A low, driverless tugger has a nose lid and a control panel in one plane that slopes at 20 degrees, with an open channel 32 mm wide between them; this part floors the channel and holds the lid's rear edge. Measured along the slope from that edge, three bought press-in M4 standoffs (25 mm long overall, for 7.1 mm holes) stand 10 mm forward, on the centreline and 143 mm to each side, and the lid's underside, 2 mm below the plane, rests on them. The frame's mild-steel side plates face each other 344 mm apart, and an upright bulkhead passes 26.1 mm behind the edge at a depth of 27 mm; a hand may lean on the middle standoff with 150 N, the vehicle works in dry halls, and 150 are needed a year.

The ledge has to bridge the two side plates, so it is a plain strip of the same mild steel, 344 × 50 × 3 mm, laser-cut, welded in at its ends and coated with the frame.

Its 50 mm reach from 24 mm under the lid to 26 mm behind the lid's edge. That closes the channel from below and stops 0.1 mm short of the bulkhead at the lower corner.

The strip's underside lies 27 mm below the plane, so that a 25 mm standoff pressed in flush there ends exactly at the lid. The three 7.1 mm holes are cut with the outline, which fixes their pitch without a drilling jig.

With welded ends, 150 N in the middle gives 150 × 344 / 8 = 6,450 N mm. Across the middle hole, 42.9 mm of width remains and the stress is 100 MPa, well under the steel's 235 MPa.

The part in build123d (millimetres):

```python
"""Nose ledge. Floor of the channel behind the nose lid, which is screwed to its standoffs.
y runs up the slope, with the lid's rear edge at y = -170; z = 0 is the strip's upper face, 24 below the plane of lid and panel."""

from build123d import *

WIDTH = 350
WALL = 3
HALF = WIDTH / 2
INSIDE = HALF - WALL
NOSE_SCREWS = [(x, -180) for x in (-143, 0, 143)]
NOSE_STANDOFF_D = 7.1
ADD, CUT = Mode.ADD, Mode.SUBTRACT


def level(z):
    """Sketch in x and y; depths run toward +z."""
    return Plane.XY.offset(z)


def pads(plane, spots, width, height, depth, radius=0, mode=ADD):
    with BuildSketch(plane) as sketch:
        with Locations(*spots):
            RectangleRounded(width, height, radius) if radius else Rectangle(width, height)
    extrude(sketch.sketch, amount=depth, dir=plane.z_dir, mode=mode)


def rounds(plane, spots, d, depth, mode=ADD):
    with BuildSketch(plane) as sketch:
        with Locations(*spots):
            Circle(d / 2)
    extrude(sketch.sketch, amount=depth, dir=plane.z_dir, mode=mode)


def holes(plane, spots, d, depth):
    rounds(plane, spots, d, depth, CUT)


with BuildPart() as part:
    pads(level(0), [(0, -169)], 2 * INSIDE, 50, -WALL)
    holes(level(0), NOSE_SCREWS, NOSE_STANDOFF_D, -WALL)

result = part.part
```
